A small indoor quadcopter needs its front left rotor, which turns clockwise seen from above.

- Datum: the rotor's axis, z up from the motor's axis.
- Shaft: steel, 1.5 up to z = 10.2, then a knurled end of 1.3 up to z = 15.2.
- The gearbox below ends in a collar 7.6 wide at z = 10.
- A guard ring of 50 mm inner radius reaches up to z = 16.7. The fuselage's widest line lies 43 mm from the axis.
- Lift 47 g (0.46 N) at 11,500 rpm on 4.9 mN m.
- A child pushes it on and pulls it off without tools. It must always stop at the same height.
- It hits walls and furniture, so it should bend before it breaks.
- It has to be told by eye or touch from the anticlockwise rotor, which carries pips.
- Make 100,000 a year.

Polypropylene is light and bends in a crash instead of snapping, and injection moulding forms hub and blades in one shot.

Three blades reach a radius of 42.4 mm, within the 43 mm to the fuselage. They sit high on a 12.8 mm hub, so that they turn above the guard. Their slope falls from 0.3 near the hub to 0.15 at the tip, and a slight camber adds to it.

Each blade lifts 0.15 N at about 30 mm. At radius 8 that bends a section of 12 × 0.7 mm with 3.4 N mm, about 3.5 MPa. From there inward the blade thickens on its underside, toward the hub.

The bore is blind and 4.6 mm deep, and its floor on the shaft's tip sets the height. Three crush ribs with 1.22 mm between them grip the 1.3 mm end, and flutes between them give the plastic room to yield.

The hub is hollow from above, which keeps its walls thin. The blades are left without pips.

CAD program (build123d, mm):

```python
"""Rotor CW. Its origin is the middle of the hub's top, 23.4 above the motor's axis; z points up."""

import math
from build123d import *

DRAFT = 1
PIN_DRAFT = 0.6
WALL = 0.7  # floor between the bore and the hollow
STUB_D = 1.3
SHAFT_TO = 15.2
HUB_Z, HUB_L, HUB_D, HUB_RING_D, HUB_RING, HUB_HOLLOW = 23.4, 12.8, 5.8, 6.4, 2.4, 3.9
BORE_D, BORE_L, BORE_GRIP = 1.5, SHAFT_TO + HUB_L - HUB_Z, 0.08  # blind: its floor is the stop, and three ribs hold with about 25 N
RIB_LAND = 12  # degrees of the bore that each rib takes
PIP_R, PIP_AT = 0.9, (12, 4)  # a pip under each anticlockwise blade; this rotor has none
BLADES, BLADE_T, BLADE_Z, BLADE_CAMBER = 3, 0.7, -1.1, 0.012
BLADE = [(2, -1.4), (41.5, 0), (41.5, 9.6), (9.5, 13.2), (2, 1)]  # outline, from the root along the leading edge
BLADE_PITCH = [(1, 0.3), (43, 0.15)]  # radius, and the slope there at rest: a blade flattens as it spins
BLADE_ROOT_T, BLADE_ROOT_R = 1.6, 8  # a blade is thicker toward the hub, on its underside, from this radius


def posts(places, diameter, start, end, taper=PIN_DRAFT):
    """Round posts with draft, as wide as the diameter at their free end."""
    with BuildPart() as group:
        with BuildSketch(Plane.XY.offset(end)):
            with Locations([(x, y) for x, y, *_ in places]):
                Circle(diameter / 2)
        extrude(amount=start - end, taper=-taper)
    return group.part


def blade_sheet(hand, above=BLADE_T / 2, below=BLADE_T / 2):
    """The twisted, cambered sheet that a blade is cut from, with its thick root."""
    (inner, steep), (outer, flat) = BLADE_PITCH
    wires = []
    for radius, thicker in ((inner, BLADE_ROOT_T - BLADE_T), (BLADE_ROOT_R, 0), (outer, 0)):
        drop = steep + (flat - steep) * (radius - inner) / (outer - inner)
        points = [Vector(radius, hand * y, BLADE_Z - drop * y - BLADE_CAMBER * y * y) for y in (-4, 5.5, 15)]
        upper, lower = (Edge.make_spline([p + Vector(0, 0, lift) for p in points], parameters=[0, 0.5, 1]) for lift in (above, -below - thicker))
        wires.append(Wire([upper, Edge.make_line(upper @ 1, lower @ 1), lower, Edge.make_line(lower @ 0, upper @ 0)]))
    return Solid.make_loft(wires, ruled=True)


def blade(hand):
    """hand 1 turns clockwise seen from above, -1 the other way."""
    with BuildPart() as sheet:
        add(blade_sheet(hand))
        with BuildSketch(Plane.XY.offset(-HUB_L)) as plan:
            Polygon(*[(r, hand * y) for r, y in BLADE][::hand], align=None)
            fillet([v for v in plan.vertices() if v.X > HUB_RING_D], 1.4)
        extrude(amount=HUB_L, mode=Mode.INTERSECT)
        if hand < 0:
            r, y = PIP_AT
            with Locations(sheet.part.find_intersection_points(Axis((r, -y, -HUB_L), (0, 0, 1)))[0][0] + Vector(0, 0, 0.4)):
                Sphere(PIP_R, arc_size2=0, align=(Align.CENTER, Align.CENTER, Align.MAX))
    return sheet.part


def ribbed_bore(diameter, between, depth):
    """A blind bore along z with a lead-in. Three flutes reach out to the diameter, and leave three narrow crush ribs with so much between them."""
    off = (diameter ** 2 - between ** 2) / (diameter - between * math.cos(math.radians(60 - RIB_LAND / 2))) / 4
    with BuildPart() as bore:
        with BuildSketch():
            Circle(between / 2)
            with PolarLocations(off, 3):
                Circle(diameter / 2 - off)
        extrude(amount=depth)
        Cone(diameter / 2 + 0.2, between / 2 - 0.1, 0.7, align=(Align.CENTER, Align.CENTER, Align.MIN))
    return bore.part


def rotor(hand, length, foot_d):
    with BuildPart() as whole:
        with BuildSketch(Plane.XZ) as hub:
            Polygon((0, 0), (0, -length), (foot_d / 2, -length), (HUB_D / 2, -HUB_RING), (HUB_RING_D / 2, -HUB_RING), (HUB_RING_D / 2, 0), align=None)
            fillet(hub.vertices().group_by(Axis.Y)[-1].sort_by(Axis.X)[-1], 0.3)
        revolve(axis=Axis.Z)
        with PolarLocations(0, BLADES):
            add(blade(hand))
    return whole.part


hand = 1

with BuildPart() as whole:
    add(rotor(hand, HUB_L, HUB_D - 0.8))
    add(posts([(0, 0)], HUB_HOLLOW - 0.2, 1, BORE_L + WALL - HUB_L, DRAFT), mode=Mode.SUBTRACT)
    with Locations((0, 0, -HUB_L)):
        add(ribbed_bore(BORE_D, STUB_D - BORE_GRIP, BORE_L), mode=Mode.SUBTRACT)

result = whole.part
```
